Students swap a rover's batteries in the field, and each 600 g pack, 102 x 62 x 44 mm, needs a housing that plugs straight down into the deck; six are needed a year. From the rear fixing, x forward and y left, the deck has M4 threads at x 0 and 124.5, and a socket, 8 mm high, at x 9, y 11 for a plug 8 by 16 mm; the pack's middle is at x 67. A separate 2.5 mm floor plate closes the underside with M3 screws at x 0, y -18 and x 135, y 0, the next housing stands 72 mm to the side, and the top carries a fuse holder, on a base 59 by 22 mm and 3.5 mm thick, with screws 50 mm apart and a charge gauge 40 by 22 mm; packs may swell by a few millimetres, and rain falls on it.

With the floor separate, the case is a hood without a joint on top. Left open, its three cable holes would still let rain in, as the rear one reaches the very edge of the fuse holder and the gauge laps its own by only 0.25 mm, and so would the two screw wells, which lead down to the floor's joint. So the cable holes are filled round their leads with neutral-cure silicone, which is cut out and renewed whenever a lead is changed, and a tapered rubber plug shuts each 8 mm well and comes out at every swap. It is 71 mm wide, so two of them stand side by side with 1 mm between. The side walls are 3 mm thick, which leaves the pack 1.5 mm of play at each side and 4 mm above for swelling.

The two M4 screws go down deep wells and clamp a low ledge, so short screws do. A solid block holds the plug, because it takes the push and pull at every swap. Its pocket is 0.2 mm wider at each side and doesn't grip by itself, so the plug is bonded into the upper 8 mm, above the socket.

The floor's screws get metal inserts, as they are opened for each new pack. The fuse holder is opened rarely and has tapping screws in plain holes. The roof over the pack is only 6.5 mm thick, so with holes 9 mm deep the front one would break through, and a long screw could pierce a swollen pack. Both holes therefore stop at 5.5 mm and take blunt 3 x 8 mm screws for plastics, which go in 4.5 mm below the holder's base. The gauge lies in a 1 mm recess, and the front slopes.

Wells, plug block and cable holes come out of one PA12 print without a mould.

CAD program (build123d, mm):

```python
"""Battery case. x counts from its rear face, 6 mm behind the rear fixing, and z from the deck."""

from build123d import *

Y = Vector(0, 1, 0)
Z = Vector(0, 0, 1)
BOTH = (-1, 1)
CLEAR = {2.5: 2.9, 3: 3.4, 4: 4.5, 5: 5.5, 6: 6.6}
COUNTERBORE = {3: 6, 4: 8, 5: 10}
INSERT_LENGTH = {3: 6, 4: 8, 8: 6}
TAPPING_PILOT = 2.3


def moved(spots, by):
    return [Vector(spot) + Vector(by) for spot in spots]


BATTERY_LENGTH, BATTERY_WIDTH, BATTERY_HEIGHT, BATTERY_SLOPE = 150, 71, 57, 14
BATTERY_SCREWS, BATTERY_PORT, PACK_SIZE, PACK_X = (6, 130.5), Vector(15, 11, 0), (102, 62, 44), 73
PACK_PLAY, PACK_SWELL, BATTERY_FLOOR = 1.5, 4, 2.5  # room at each side of a pack and above it
BATTERY_FLOOR_SCREWS = [Vector(6, -18, 0), Vector(141, 0, 0)]
XT60 = (8, 16)
FUSE_X = 42
FUSE_SCREWS = 50
GAUGE_X = 100
GAUGE_LEAD = 9


def facing(at, way, along=None):
    """A place whose z points along way."""
    return Location(Plane(Vector(at), x_dir=along, z_dir=way))


def boss(d, spots, way, length, mode=Mode.ADD):
    with Locations(*[facing(spot, way) for spot in (spots if isinstance(spots, list) else [spots])]):
        Cylinder(d / 2, length, align=(Align.CENTER, Align.CENTER, Align.MIN), mode=mode)


def hole(d, spots, way, depth):
    boss(d, spots, way, depth, Mode.SUBTRACT)


def insert_hole(d, spots, way, extra=2):
    hole(d + 1, spots, way, INSERT_LENGTH[d] + extra)


def block(x, y, z, mode=Mode.ADD):
    with Locations((sum(x) / 2, sum(y) / 2, sum(z) / 2)):
        Box(abs(x[1] - x[0]), abs(y[1] - y[0]), abs(z[1] - z[0]), mode=mode)


def pocket(x, y, z):
    block(x, y, z, Mode.SUBTRACT)


def about(half, middle=0):
    return middle - half, middle + half


def outline(plane, points, radius=0):
    with BuildSketch(plane) as sketch:
        Polygon(*points, align=None)
        if radius:
            fillet(sketch.vertices(), radius)
    return sketch.sketch


def prism(plane, points, depth, radius=0, mode=Mode.ADD):
    extrude(outline(plane, points, radius), depth, dir=plane.z_dir, mode=mode)


def side_at(y):
    """The x-z plane at y; what is drawn on it grows toward -y."""
    return Plane.XZ.offset(-y)


half, top = BATTERY_WIDTH / 2, BATTERY_HEIGHT
slope = Vector(top, 0, BATTERY_SLOPE).normalized()
with BuildPart() as case:
    prism(side_at(half), [(0, 0), (BATTERY_LENGTH, 0), (BATTERY_LENGTH - BATTERY_SLOPE, top), (0, top)], BATTERY_WIDTH)
    fillet(case.edges().filter_by(lambda edge: edge.center().Z > 1), 2)
    for b in BOTH:
        pocket((2.5, BATTERY_LENGTH - BATTERY_SLOPE - 3), (b * 7, b * (half - 6)), (0, top - 3))
    block(about(6, BATTERY_PORT.X), about(10.5, BATTERY_PORT.Y), (0, 19))  # holds the plug
    pocket(about(XT60[0] / 2 + 0.2, BATTERY_PORT.X), about(XT60[1] / 2 + 0.2, BATTERY_PORT.Y), (0, 16))
    pocket(about(3, BATTERY_PORT.X), about(6.6, BATTERY_PORT.Y), (16, 22))  # both solder cups and their leads
    pocket(about(PACK_SIZE[0] / 2 + PACK_PLAY, PACK_X), about(PACK_SIZE[1] / 2 + PACK_PLAY), (0, BATTERY_FLOOR + PACK_SIZE[2] + PACK_SWELL))
    boss(9, BATTERY_FLOOR_SCREWS[0], Z, 14)
    pocket((0, BATTERY_LENGTH), about(half), (0, BATTERY_FLOOR))
    insert_hole(3, moved(BATTERY_FLOOR_SCREWS, Z * BATTERY_FLOOR), Z)
    hole(5, [BATTERY_PORT + Vector(0, -3.6, top), (FUSE_X + 14, 0, top)], -Z, top)  # all cable holes are filled with silicone
    hole(3.5, (GAUGE_X, GAUGE_LEAD, top), -Z, top)
    with BuildSketch(Plane((BATTERY_LENGTH - BATTERY_SLOPE / 2, 0, top / 2), x_dir=Y, z_dir=slope)):
        RectangleRounded(BATTERY_WIDTH - 20, 28, 3)
    extrude(amount=-0.8, mode=Mode.SUBTRACT)
    pocket(about(20.2, GAUGE_X), about(11.2), (top - 1, top))
    hole(CLEAR[4], [(x, 0, 0) for x in BATTERY_SCREWS], Z, 6)
    hole(COUNTERBORE[4], [(x, 0, 6) for x in BATTERY_SCREWS], Z, top)  # a rubber plug shuts each well
    hole(TAPPING_PILOT, [(FUSE_X + a * FUSE_SCREWS / 2, 0, top) for a in BOTH], -Z, 5.5)  # stops 1 short of the pack's room

result = case.part
```
